Retain the flat window of a small low-light camera on an underwater vehicle. The window's flange is 54 mm across and 8 mm thick and lies on the mouth of the camera's housing, which has an M56 x 1 outside thread over its last 9 mm. Water pressure seats the window at depth, so the load is only handling, vibration and the O-ring's push at the surface.

The lens sits 7.5 mm behind the mouth and must see 40° to every side of its axis. Two lamps, each 38 mm across, burn beside it with their axes 53 mm away. The window must come off for service without special tools. We build 40 a year, for use in salt water.

With pressure doing the clamping, a simple screwed ring is enough. It is turned from thick-walled 6061-T6 tube, which saves boring out a solid bar, and anodised black so that it throws little lamp light towards the lens.

A 2 mm lip bears on the window's face. Its 36 mm opening, at most 17 mm ahead of the lens, leaves the lens's middle a view of about 47° to each side. Behind it, a 54.4 mm pocket gives the flange 0.2 mm all round.

The M56 x 1 thread is 6.5 mm long and ends in a relief at the housing's mouth, so the lip reaches the glass before the thread runs out. The outside is 62 mm, which leaves about 3 mm of metal over the thread and 3 mm to the nearest lamp. Both outer edges are chamfered.

CAD program (FreeCAD, mm):

```python
"""Mono bezel."""

import FreeCAD as App
import Part
from FreeCAD import Vector

d = 56
glass = 8
aperture = 36
bezel = 62
LIP = 2


def section(points):
    """Half section of a turned piece from (diameter, z)."""
    rim = [Vector(a / 2, 0, z) for a, z in points + points[:1]]
    return Part.Face(Part.makePolygon(rim))


def bezel_profile():
    top = glass + LIP
    inside = [
        (aperture + 1, top),
        (aperture, top - 0.5),
        (aperture, glass),
        (d - 1.6, glass),
        (d - 1.6, 1),
        (d + 0.3, 1),
        (d + 0.3, -1),
        (d, -1),
        (d, -7.5),
        (d + 1, -8),
    ]
    return [(bezel - 1, -8), (bezel, -7.5), (bezel, top - 1.5), (bezel - 3, top)] + inside


points = bezel_profile()

result = section(points).revolve(Vector(0, 0, 0), Vector(0, 0, 1), 360)
Part.show(result)
```
